- Sits on the rear end of one stator tooth in a small motor, guides its coil and carries the coil's connections.
- Datum: the stack's end face, z outward; x runs radially from the motor's axis along the tooth.
- Tooth: 3.6 mm wide from x = 15 to 21.6, with a 6 mm shoe at the 14 mm bore radius.
- Holes in the stack: 1.2 mm at radius 23.6 and −7.5°; two hollows, 1.2 mm across and 0.25 mm deep, at x = 16.5 and 20.5.
- Slot liners stand out to z = 1.5 on both sides of the tooth.
- Coil: 88 turns of 0.375 mm wire, 2.7 mm deep.
- Two 0.8 mm pins at (14, ±1.7). A circuit board rests at z = 5 with a 1.1 mm hole at (14, 0).
- A ring, 46 to 48.6 mm across, lies at z = 0.9.
- Rotor: 13.5 mm radius up to z = 0, then 11.5 mm.
- Class F winding, potted. 60,000 a year.

The cap must insulate, withstand winding tension and hold pins, in 60,000 small pieces. Injection-moulded PA6-GF30 V0 does this in one part.

The wire runs over a saddle as wide as the tooth and 2 mm high. That is the liner's 1.5 mm plus a 0.5 mm edge radius, so the wire never bends over a sharp corner. A 4 mm inner lip and a 4.7 mm outer wall hold the coil; the wall equals the saddle plus the coil's 2.7 mm.

A 1.26 mm peg presses into the stack's 1.2 mm hole, and two small studs in the hollows stop the cap turning. The foot round the peg is 0.9 mm thick, to carry the ring.

The pins press into holes 2.2 mm deep, in a block on the lip. The block reaches in to x = 12.9 but starts at z = 0.9, so it clears the rotor's end. Between the pins, a raised seat and a 1 mm peg set the board's height and place.

CAD program (CadQuery, mm):

```python
"""Terminal cap."""

import math
import cadquery as cq

FIT = 0.02  # the pins' holes are half of this smaller than the pins, for the press
STATOR_BORE = 28
TOOTH_W = 3.6
SHOE_X = 15
YOKE_X = 21.6
SHOE_W = 6
SHOE_SLOPE = 20
PEG_AT, PEG_TURN, PEG_D, PEG_L = 23.6, 7.5, 1.2, 3  # two holes in the yoke: one for the cap's peg, one for the ring's
INTERLOCKS, INTERLOCK_D, INTERLOCK_H = [(16.5, 0), (20.5, 0)], 1.2, 0.25
LINER_PROUD = 1.5
COIL_BUILD = 2.7
CAP_R, CAP_LIP_H, CAP_WALL_R, CAP_WALL_W, CAP_FOOT = 0.5, 4, 22.9, 9.2, 0.9
CAP_T = LINER_PROUD + CAP_R
CAP_H = CAP_T + COIL_BUILD
PINS = [(14, -1.7), (14, 1.7)]
PIN_D = 0.8
PIN_DEEP = 2.2
PIN_BLOCK_X, PIN_BLOCK_W, BOARD_SEAT, BOARD_PEG_D, BOARD_PEG_L = 12.9, 5.8, 5, 1, 2.2
RING_OUT = 48.6


def polar(r, angle):
    return r * math.cos(math.radians(angle)), r * math.sin(math.radians(angle))


def tan(angle):
    return math.tan(math.radians(angle))


def section(*points):
    """Half a section through the z axis, from (radius, z) points."""
    return cq.Workplane("XZ").polyline(points).close()


SHOE_TIP = (SHOE_X - (SHOE_W - TOOTH_W) / 2 * tan(SHOE_SLOPE), SHOE_W / 2)


def peg(length):
    """It is pressed into the yoke, from z = 0 down."""
    r = PEG_D / 2 + 0.03
    profile = section((0, 0), (r, 0), (r, 0.5 - length), (r - 0.15, -length), (0, -length))
    return profile.revolve(360, (0, 0, 0), (0, 1, 0))


def cap_body():
    """The saddle that the wire is wound over, between an inner lip and an outer wall. All three continue the tooth, so the liners lie on them."""
    bore = STATOR_BORE / 2 + 0.05
    saddle = (
        cq.Workplane("YZ", origin=(SHOE_X - 0.4, 0, 0))
        .center(0, CAP_T / 2)
        .rect(TOOTH_W, CAP_T)
        .extrude(YOKE_X - SHOE_X + 0.8)
        .edges("|X and >Z")
        .fillet(CAP_R)
    )
    tip_x, tip_y = SHOE_TIP
    bore_x = math.sqrt(bore**2 - tip_y**2)
    lip = (
        cq.Workplane("XY")
        .moveTo(SHOE_X, -TOOTH_W / 2)
        .lineTo(SHOE_X, TOOTH_W / 2)
        .lineTo(tip_x, tip_y)
        .lineTo(bore_x, tip_y)
        .threePointArc((bore, 0), (bore_x, -tip_y))
        .lineTo(tip_x, -tip_y)
        .close()
        .extrude(CAP_LIP_H, taper=0.5)
    )
    wall_y = CAP_WALL_W / 2
    wall_x = math.sqrt(CAP_WALL_R**2 - wall_y**2)
    wall = (
        cq.Workplane("XY")
        .moveTo(YOKE_X, -wall_y)
        .lineTo(wall_x, -wall_y)
        .threePointArc((CAP_WALL_R, 0), (wall_x, wall_y))
        .lineTo(YOKE_X, wall_y)
        .close()
        .extrude(CAP_H, taper=0.5)
    )
    # a foot with a peg; the retaining ring comes to lie on it
    foot = (
        cq.Workplane("XY")
        .center(RING_OUT / 2 - 1, 0)
        .rect(2, 2.4)
        .extrude(CAP_FOOT)
        .edges("|Z")
        .fillet(0.4)
        .rotate((0, 0, 0), (0, 0, 1), -PEG_TURN)
    )
    x, y = polar(PEG_AT, -PEG_TURN)
    return saddle.union(lip).union(wall).union(foot).union(peg(PEG_L).translate((x, y, 0)))


def make_terminal_cap():
    """The rear cap: two studs clock it in the interlocks' hollows. Its lip carries the terminal pins, and a seat and a peg for the winding board."""
    r, tip = BOARD_PEG_D / 2, BOARD_SEAT + BOARD_PEG_L
    pilot = (
        section((0, BOARD_SEAT), (r, BOARD_SEAT), (r, tip - 0.8), (r - 0.25, tip), (0, tip))
        .revolve(360, (0, 0, 0), (0, 1, 0))
        .translate((PINS[0][0], 0, 0))
    )
    studs = (
        cq.Workplane("XY")
        .pushPoints(INTERLOCKS)
        .circle(INTERLOCK_D / 2 - 0.02)
        .extrude(-(INTERLOCK_H - 0.02))
    )
    block_l = SHOE_TIP[0] - 0.1 - PIN_BLOCK_X
    pin_block = (
        cq.Workplane("XY", origin=(PIN_BLOCK_X + block_l / 2, 0, CAP_FOOT))
        .rect(block_l, PIN_BLOCK_W)
        .extrude(CAP_LIP_H - CAP_FOOT, taper=0.5)
    )
    seat = (
        cq.Workplane("XY", origin=(PINS[0][0], 0, CAP_LIP_H))
        .rect(1.8, 1.3)
        .extrude(BOARD_SEAT - CAP_LIP_H)
    )
    pin_holes = (
        cq.Workplane("XY", origin=(0, 0, CAP_LIP_H))
        .pushPoints(PINS)
        .circle((PIN_D - FIT / 2) / 2)
        .extrude(-PIN_DEEP)
    )
    return cap_body().union(studs).union(pin_block).union(seat).union(pilot).cut(pin_holes)


result = make_terminal_cap()
```
